We need the roof of an outdoor power station, 60 a year. It keeps rain off an electric motor and an oil tank, and nobody stands on it. Datum: the station's middle, x to the right, y to the rear, in mm.

- It drops between four upright panels whose inner faces are 1,496 apart in x and 1,696 in y.
- It lies on the heads of M6 threaded inserts in the frame: at x 0 and ±600 on y ±824.9, and at y 0 and ±660 on x ±724.9. The frame is a weldment.
- Below it stand three tank fittings with 124 mm flanges, at (210, -60), (210, -420) and (580, -460). The two at x 210 each have a hose port that reaches 80 mm to the left of its centre. Crews must reach and lift them out from above.
- A separate cover, 576 x 616 and centred on (390, -250), closes that access. Its four M6 screws stand at ±275 and ±200 from its centre. Hands will reach through often.

A flat sheet is enough, since the frame carries it all round and it bears only weather. I laser-cut it from 1.9 mm DC01 and powder coat it. At 1,494.2 x 1,694.2 mm it leaves 1 mm to each panel.

The twelve screw holes are 8 mm for M6, so the roof still fits when the welded frame is a little out.

The access opening is 520 x 560 mm. It clears the outermost fitting flanges by 8 mm, and the cover overlaps it by 28 mm all round. Its corners have a 20 mm radius. The two hose ports end level with its left edge, so crews take off the hoses and turn those fittings half round before they lift them.

If the two flat sheets lay bare on each other, rain would creep between them and drip onto the tank. A strip of soft closed-cell neoprene foam, 8 mm wide and 3 mm thick, therefore seals the cover. I have it glued to the roof round the opening after coating, inside the cover's screws, where 10.6 mm are free beside the nut holes. EPDM would swell in the oil that drips from hands and filters there. Crews tighten the screws until the foam beside them is a third thinner; drawn further, they would bow the cover up between them.

The cover's screws need threads, and 1.9 mm holds fewer than two turns of M6. Four 8.7 mm holes therefore take pressed-in nuts, whose edges stay 9.5 mm clear of the opening.

All cut edges except those of the four nut holes are broken by 0.25 mm on both sides, because hands and forearms pass them at every oil service. The nut holes keep sharp edges, 8.7 mm straight through: breaking them would take away metal that must flow into the nuts' grooves, and the nuts could turn or push out.

CAD program (CadQuery, mm):

```python
"""Roof."""

import cadquery as cq


def both(half):
    return -half, half


def row(count, pitch, middle=0):
    return [middle + (k - (count - 1) / 2) * pitch for k in range(count)]


def grid(xs, ys):
    return [(x, y) for x in xs for y in ys]


T2 = 1.9
CLINCH_HOLE = {4: 5.4, 6: 8.7}
RIVET_HEAD = 1
EDGE_BREAK = 0.25  # on the cut edges of sheets that a hand meets
WIDTH = 1500
LENGTH = 1700
TUBE = 44.45
SKIN = T2 + RIVET_HEAD  # the panels lie on the heads of rivet nuts
POST_X, POST_Y = WIDTH / 2 - SKIN - TUBE / 2, (SKIN + TUBE / 2, LENGTH - SKIN - TUBE / 2)
LID_SCREWS = (row(3, 600), row(3, 660))  # the roof's, on end and side rails
ROOF_HATCH, ROOF_HATCH_AT, ROOF_HATCH_SCREWS = (520, 560), (390, 600 - LENGTH / 2), grid(both(275), both(200))  # over filler, filter and strainer


def lid_screws():
    return grid(LID_SCREWS[0], both(LENGTH / 2 - POST_Y[0])) + grid(both(POST_X), LID_SCREWS[1])


def make_roof(edge=EDGE_BREAK):
    hatch_plane = cq.Plane(origin=(*ROOF_HATCH_AT, 0))
    # a foam strip, 8 x 3, is glued round it after coating
    hatch = cq.Workplane(hatch_plane).rect(*ROOF_HATCH).extrude(T2).edges("|Z").fillet(20)
    # the press nuts' holes keep sharp edges
    nut_holes = cq.Workplane(hatch_plane).pushPoints(ROOF_HATCH_SCREWS).circle(CLINCH_HOLE[6] / 2).extrude(T2)
    screw_holes = cq.Workplane("XY").pushPoints(lid_screws()).circle(8 / 2).extrude(T2)
    part = (
        cq.Workplane("XY")
        .rect(WIDTH - 2 * T2 - 2, LENGTH - 2 * T2 - 2)
        .extrude(T2)
        .edges("|Z")
        .fillet(6)
        .cut(screw_holes)
        .cut(hatch)
    )
    if edge:
        part = part.faces("|Z").edges().chamfer(edge)
    return part.cut(nut_holes)


result = make_roof()
```
